This upright carries the two reference rails of a precision lift stage. Datum: middle of its foot, z up, x toward the rails, mm.

- Foot on the base: M5 screws from below at y ±9 and ±45, 6 mm dowels at y ±24, all at x 0.
- Head plate at z 201: M4 at y ±45, dowels at y ±27.
- Two ball rails, 12 wide and 200 long, lie on the plane x 7 at y ±36. Their M3 screws run from z 13 to 188 in steps of 25.
- Rails flat and parallel within 0.01.
- A beam 24 wide crosses at y 0, and travels between z 53 and 184. It is lowered in from above.
- A web screws to the edge at y −52: M4 at z 33, 103 and 173.
- Each guide block loads its rail with up to 90 N along x and 90 N along y. Two blocks a rail.
- 200 a year, indoors.

Rails that must agree within 0.01 mm need seats cut together, so the upright is milled from 6061 plate with both seats and their shoulders in one set-up.

The plate is 16 mm thick and 104 mm wide. Each rail lies in a rebate 1 mm deep whose shoulder, at y ±30, lines it up. The fitter presses the rail against it and tightens the screws, with no gauge to set. The rebates run out to the edges, so a cutter passes straight through.

The beam needs a slot. At 28 mm it leaves 2 mm on each side, and it is open at the top so that the beam can be lowered in. The head plate later ties the two arms. The slot's foot at z 38 stays 15 mm below the beam's lowest point and has 8 mm corners.

The dowel holes are 0.02 mm under 6 mm, so the pins press in here and slip into the neighbours.

The part in build123d (millimetres):

```python
"""Wide upright."""

from build123d import *

PITCH = {2.5: 0.45, 3: 0.5, 4: 0.7, 5: 0.8, 6: 1}
THREAD_DEPTH = {2.5: 5.5, 3: 7, 4: 9.5, 5: 11, 6: 11}
DOWEL_D = 6
DOWEL_HOLE = 10
DOWEL_GRIP = 0.02
LEAD_IN = 0.5
FLOOR = 12
CARRIAGE_X = 70
RAIL_W = 12
RAIL_L = 200
RAIL_PITCH = 25
GUIDE_H = 13
RAIL_Y = 36
CARRIAGE_T, SEAT = 12, 2  # blocks and beam are let into the carriage plates this far
SEAT_X = CARRIAGE_X - CARRIAGE_T / 2 + SEAT
RAIL_X = SEAT_X - GUIDE_H
UPRIGHT_T = 16
UPRIGHT_H = RAIL_L + 1
UPRIGHT_Y = 52
SHOULDER = 1
UPRIGHT_X = RAIL_X + SHOULDER - UPRIGHT_T / 2
SLOT_W, SLOT_FOOT, SLOT_R = 28, 38, 8
WIDE_FEET = (-45, -9, 9, 45)
FOOT_DOWEL_Y = 24
WIDE_HEADS = (-45, 45)
HEAD_DOWEL_Y = 27
RAIL_HOLES = [UPRIGHT_H / 2 + (k + 0.5) * RAIL_PITCH for k in range(-4, 4)]
FOOT_DOWELS, HEAD_DOWELS = ([(-UPRIGHT_X, -y), (-UPRIGHT_X, y)] for y in (FOOT_DOWEL_Y, HEAD_DOWEL_Y))
WEB_SCREW_Z = (45, 115, 185)
RIGHT = (1, 0, 0)
FRONT = (0, -1, 0)
BELOW = (0, 0, -1)


def facing(way, x, y, z):
    """The place of a hole or screw on a face that looks this way."""
    return Plane((x, y, z), z_dir=way).location


def tapped(places, d, depth=None):
    """Blind threads, drilled three pitches deeper."""
    depth = depth or THREAD_DEPTH[d]
    with Locations(*places):
        for diameter, length in ((d, depth), (d - PITCH[d], depth + 3 * PITCH[d])):
            Cylinder(diameter / 2, length, align=(Align.CENTER, Align.CENTER, Align.MAX), mode=Mode.SUBTRACT)


def drilled(places, d, depth, mouth=0):
    """Plain holes or through threads, countersunk at 90 degrees to the diameter of the mouth."""
    down = (Align.CENTER, Align.CENTER, Align.MAX)
    with Locations(*places):
        Cylinder(d / 2, depth, align=down, mode=Mode.SUBTRACT)
        if mouth:
            Cone(d / 2, mouth / 2, (mouth - d) / 2, align=down, mode=Mode.SUBTRACT)


def seat(places, d, depth):
    """Reamed or bored holes with a lead-in."""
    drilled(places, d, depth, d + 2 * LEAD_IN)


def rail_seats(sides):
    """Rebates whose shoulders line the rails up, and the rails' threads."""
    face, inner = UPRIGHT_T / 2 - SHOULDER, RAIL_Y - RAIL_W / 2
    with Locations(*[(face + SHOULDER / 2, k * (inner + UPRIGHT_Y) / 2, UPRIGHT_H / 2) for k in sides]):
        Box(SHOULDER, UPRIGHT_Y - inner, UPRIGHT_H, mode=Mode.SUBTRACT)
    tapped([facing(RIGHT, face, k * RAIL_Y, z) for k in sides for z in RAIL_HOLES], 3)


with BuildPart() as upright:
    with BuildSketch(Plane.YZ):
        Rectangle(2 * UPRIGHT_Y, UPRIGHT_H, align=(Align.CENTER, Align.MIN))
        with Locations((0, SLOT_FOOT)):
            RectangleRounded(SLOT_W, UPRIGHT_H, SLOT_R, align=(Align.CENTER, Align.MIN), mode=Mode.SUBTRACT)
    extrude(amount=UPRIGHT_T / 2, both=True)
    rail_seats((-1, 1))
    tapped([facing(BELOW, 0, y, 0) for y in WIDE_FEET], 5)
    tapped([(0, y, UPRIGHT_H) for y in WIDE_HEADS], 4)
    tapped([facing(FRONT, 0, -UPRIGHT_Y, z - FLOOR) for z in WEB_SCREW_Z], 4)
    seat([facing(BELOW, 0, y, 0) for _, y in FOOT_DOWELS] + [(0, y, UPRIGHT_H) for _, y in HEAD_DOWELS], DOWEL_D - DOWEL_GRIP, DOWEL_HOLE)

result = upright.part
```
